We need the closed end of a round vacuum vessel, 400 a year. The vessel wall is a tube of 203 mm outside and 2 mm thick, and the cap continues it flush outside.

Measure from the cap's axis and its flat outer face. A neck tube of 101.6 mm outside, cut from stock, enters on the axis. Five ports with turned spigots of 19 mm enter on a radius of 81 mm, at 25, 90, 180, 270 and 335 degrees. All are joined leak-tight and square to the flat face, and a welding torch must get round each. Outside is atmosphere, inside high vacuum, so nothing may trap dirt. The cap may take up to 25 mm of the vessel's height.

Atmosphere on a flat end decides the sheet. Taken as a clamped plate of 98.5 mm radius, 3 mm sees 0.75 × 0.1 × (98.5/3)² = 81 MPa. At 2 mm it would be about 180 MPa, too near the 205 MPa at which soft 304 yields, and the port holes weaken it further. So the cap is 3 mm thick.

I spin it from one sheet, which puts the weld to the shell on a plain round edge and not in the corner. The corner has 6 mm radius inside and 9 mm outside, easy to spin and to wipe clean. The cap is 18 mm high, which leaves 9 mm of straight wall before the butt weld.

The neck hole is 102 mm, with 0.4 mm of play for stock tube. The port holes are 19.1 mm, drilled in a jig, and about 20 mm of metal stays between them and the neck.

The part in build123d (millimetres):

```python
"""End cap, open end up. z = 0 is the inner face of the flat; the outer face, the brief's datum, is at z = -3."""

from math import cos, radians, sin
from build123d import *

SLIP, WELD_PLAY = 0.1, 0.4  # in the holes: for the ports' turned spigots, for the neck
SHELL_D = 203
CAP_H, CAP_T, CAP_R = 18, 3, 6
NECK_D = 101.6
PORT_R = 81
PORT_SPIGOT = 19
GAUGE_A, PURGE_A, VENT_A, ROUGH_A, SENSOR_A = 25, 90, 180, 270, 335  # the ports round the axis


def polar(r, angle):
    return r * cos(radians(angle)), r * sin(radians(angle))


PORTS_AT = [polar(PORT_R, -a) for a in (GAUGE_A, PURGE_A, VENT_A, ROUGH_A, SENSOR_A)]  # seen from inside


def disc(d, z0, z1, mode=Mode.ADD):
    with Locations((0, 0, (z0 + z1) / 2)):
        Cylinder(d / 2, abs(z1 - z0), mode=mode)


def bore(d, z0, z1, at=((0, 0),)):
    with Locations(*at):
        disc(d, z0, z1, Mode.SUBTRACT)


def rims(builder, d, *heights):
    return [e for e in builder.edges().filter_by(GeomType.CIRCLE)
            if abs(e.radius - d / 2) < 1e-4 and any((e.arc_center - Vector(0, 0, z)).length < 1e-4 for z in heights)]


def make_spun_cup(inside, height, corner, t):
    with BuildPart() as cup:
        disc(inside + 2 * t, -t, height)
        bore(inside, 0, height)
        fillet(rims(cup, inside, 0), corner)
        fillet(rims(cup, inside + 2 * t, -t), corner + t)
    return cup.part


with BuildPart() as cap:
    add(make_spun_cup(SHELL_D - 2 * CAP_T, CAP_H - CAP_T, CAP_R, CAP_T))
    bore(NECK_D + WELD_PLAY, -CAP_T, 0)
    bore(PORT_SPIGOT + SLIP, -CAP_T, 0, PORTS_AT)

result = cap.part
```
